This is the back of a welded centrifugal fan wheel. It joins seven blades to the motor and takes their whole drive.

- Motor: an outer rotor, 110 mm across, that passes through the part and centres it. Its flange, 140 mm across, has four M5 threads on a 126 mm circle.
- Blades: aluminium, 2 mm thick, curved to a 163 mm radius, reaching from 117 to 154 mm from the axis. Each has a tab in the middle two thirds of its edge, 63 mm long and 2 mm high, to locate it for welding.
- Wheel diameter: 310 mm.
- Duty: 2600 rpm and 1.6 N m, without end. The finished wheel is balanced.
- Explosive gas may be present, so a rub must not spark.
- Outdoor air, -5 to 45 °C.
- Quantity: 400 a year.

Everything this part has to do lies in one plane, so it is a flat ring of 2 mm aluminium 5052, cut by laser. The alloy welds to the blades and gives no sparks if it rubs on aluminium.

Its 110.2 mm bore centres it on the rotor with 0.1 mm of play all round, which keeps the wheel's run-out low before balancing. Four 5.5 mm holes take the M5 screws. The torque puts only 1.6 / (4 x 0.063) = 6 N on each.

Seven curved slots, 2.3 mm wide, hold the 2 mm tabs in place for welding, and the tabs end flush with the far face. The slots stop 6 mm short of the rim. Slots as long as the blades would cut through it, as the blades end 1 mm from the edge.

The rim runs at 42 m/s. Its own spin causes a mean hoop stress below 2700 x 42² = 4.8 MPa; the holes, the slots and the pull of the blades add to it.

The model, in FreeCAD:

```python
"""Ambient disc."""

import math
import FreeCAD as App
import Part
from FreeCAD import Vector


class Fan:
    def __init__(self, d, eye, motor):
        self.d = d
        self.eye = eye
        self.motor = motor


AMBIENT = Fan(d=310, eye=215, motor=110)
SHROUD_T = 1.5
SHROUD_BEND = 8
BLADE_T = 2
BLADES = 7
BLADE_IN = 20
BLADE_OUT = 24
TAB_SLOT, TAB_SHARE = BLADE_T + 0.3, 2 / 3
DISC_T = 2


def turn(angle):
    return App.Placement(Vector(0, 0, 0), App.Rotation(Vector(0, 0, 1), angle))


def move(x, y):
    return App.Placement(Vector(x, y, 0), App.Rotation())


def circle_of(diameter, count, start=0):
    return [turn(start + 360 * k / count) * move(diameter / 2, 0) for k in range(count)]


def rotor_screws(fan):
    return circle_of(fan.motor + 16, 4)


def ring(outside, bore, length):
    return Part.makeCylinder(outside / 2, length).cut(
        Part.makeCylinder(bore / 2, length + 2, Vector(0, 0, -1)))


def blade_arc(fan):
    """Radius and sweep of a backward-curved blade, and the places of the blades' centres of curvature."""
    r1, r2 = fan.eye / 2 + SHROUD_T + SHROUD_BEND, fan.d / 2 - 1
    b1, b2 = math.radians(BLADE_IN), math.radians(BLADE_OUT)
    radius = round((r2 ** 2 - r1 ** 2) / (2 * (r2 * math.cos(b2) - r1 * math.cos(b1))))
    centre = (r1 - radius * math.cos(b1), -radius * math.sin(b1))
    off = math.hypot(*centre)
    inner, outer = (math.degrees(math.acos((radius ** 2 + off ** 2 - r ** 2) / (2 * radius * off))) for r in (r1, r2))
    span = outer - inner
    return radius, span, [turn(360 * k / BLADES) * move(*centre) * turn(BLADE_IN - span / 2) for k in range(BLADES)]


def slot_arc(fan):
    """Radius and half sweep of the slot that takes a blade's tab."""
    radius, span, _ = blade_arc(fan)
    return radius, TAB_SHARE * span / 2


def tab_slot(fan):
    radius, half = slot_arc(fan)
    a = math.radians(half)
    c, s = math.cos(a), math.sin(a)
    w = TAB_SLOT / 2
    ro, ri = radius + w, radius - w
    z = -3
    outer_low, outer_high = Vector(ro * c, -ro * s, z), Vector(ro * c, ro * s, z)
    inner_low, inner_high = Vector(ri * c, -ri * s, z), Vector(ri * c, ri * s, z)
    tip_high = Vector(radius * c - w * s, radius * s + w * c, z)
    tip_low = Vector(radius * c - w * s, -radius * s - w * c, z)
    outline = Part.Wire([
        Part.Arc(outer_low, Vector(ro, 0, z), outer_high).toShape(),
        Part.Arc(outer_high, tip_high, inner_high).toShape(),
        Part.Arc(inner_high, Vector(ri, 0, z), inner_low).toShape(),
        Part.Arc(inner_low, tip_low, outer_low).toShape(),
    ])
    return Part.Face(outline).extrude(Vector(0, 0, 6))


fan = AMBIENT

disc = ring(fan.d, fan.motor + 0.2, DISC_T)
screw = Part.makeCylinder(2.75, 10, Vector(0, 0, -5))
for place in rotor_screws(fan):
    disc = disc.cut(screw.transformed(place.toMatrix()))
slot = tab_slot(fan)
for place in blade_arc(fan)[2]:
    disc = disc.cut(slot.transformed(place.toMatrix()))

result = disc
Part.show(result)
```
